A tracked robot's belt returns round a steel disc 15 mm thick, with a 60 mm bore and four 9 mm holes on a 78 mm circle. The hub to be designed carries this disc on two 6204-2RS bearings (20 x 47 x 14 mm, inner ring 28.6 mm across) and a fixed axle, which is 24 mm thick between the bearings and 20 mm in them. The axle is held between fork legs 92 mm apart, and the disc's middle must run midway between them, with 5 mm left free at each end of the hub. At peak pull the belt loads the disc with 5,100 N, square to the axle. Mud and water reach it. The yearly need is 100.

The belt's 5,100 N should go from disc to hub without loading the screws sideways. So the disc sits on a 59.9 mm pilot and rests against a flange 96 mm across. Four M8 threads run through the flange's 10 mm, which gives each screw 1.25 diameters of thread.

The hub is 82 mm long, which leaves 5 mm to each fork leg. The flange starts 7.5 mm from the middle, so the disc itself runs central and both bearings share the load equally, 2,550 N each.

It is turned from C45 bar in two set-ups and then tapped. The bearing seats are 0.01 mm under size for a press fit, with 6.4 mm of wall outside them. A 40 mm relief behind each seat keeps the hub off the inner ring, and the 25 mm bore clears the axle.

The part in OpenSCAD (millimetres):

```openscad
// Idler hub.

$fn = 96;

eps = 0.01;

LEAD_IN = 1;  // on bores, spigots and shaft ends
PRESS = 0.01;
WHEEL_BEARING = [20, 28.6, 47, 14];  // 6204-2RS: bore, inner ring, outside, width
ROLLER_L = 100;
DISC_T = 15;  // the disc's thickness
DISC_BORE = 60;
DISC_PCD = 78;  // screw circle
DISC_SCREWS = 4;  // number of screws
HUB_FLANGE_D = 96;
HUB_FLANGE_T = 10;
AXLE_BORE = 25;
SPACER_ROOM = 5;
RELIEF_D = 40;  // keeps a bearing's shoulder off its inner ring
RELIEF_L = 2;
BEAM_INSIDE = ROLLER_L + 2 * SPACER_ROOM;  // inside width of the track's beam, in which the fork stands
FORK_T = 8;
FORK_GAP = 1;  // each side, between fork and beam
FORK_INSIDE = BEAM_INSIDE - 2 * (FORK_GAP + FORK_T);
IDLER_HUB_L = FORK_INSIDE - 2 * SPACER_ROOM;

end = IDLER_HUB_L / 2;
pilot = DISC_BORE - 0.1;

// The bore of a roller or idler hub: a seat for a 6204 at each end, and room for the axle between them.
module wheel_bore(length) {
    seat = (WHEEL_BEARING[2] - PRESS) / 2;
    end = length / 2;
    floor_z = end - WHEEL_BEARING[3];
    top = [
        [AXLE_BORE / 2, floor_z - RELIEF_L],
        [RELIEF_D / 2, floor_z - RELIEF_L],
        [RELIEF_D / 2, floor_z],
        [seat, floor_z],
        [seat, end - LEAD_IN],
        [seat + LEAD_IN + eps, end + eps],
        [0, end + eps]
    ];
    bottom = [for (i = [len(top) - 1 : -1 : 0]) [top[i][0], -top[i][1]]];
    rotate_extrude()
        polygon(concat(bottom, top));
}

// The pilot with its flange, chamfered at both ends.
module hub_body() {
    rotate_extrude()
        polygon([
            [0, -end],
            [pilot / 2 - LEAD_IN, -end],
            [pilot / 2, -end + LEAD_IN],
            [pilot / 2, DISC_T / 2],
            [HUB_FLANGE_D / 2, DISC_T / 2],
            [HUB_FLANGE_D / 2, DISC_T / 2 + HUB_FLANGE_T],
            [pilot / 2, DISC_T / 2 + HUB_FLANGE_T],
            [pilot / 2, end - LEAD_IN],
            [pilot / 2 - LEAD_IN, end],
            [0, end]
        ]);
}

difference() {
    hub_body();
    wheel_bore(IDLER_HUB_L);
    for (i = [0 : DISC_SCREWS - 1])
        rotate([0, 0, i * 360 / DISC_SCREWS])
            translate([DISC_PCD / 2, 0, DISC_T / 2 - 1])
                cylinder(h = HUB_FLANGE_T + 2, d = 8);
}
```
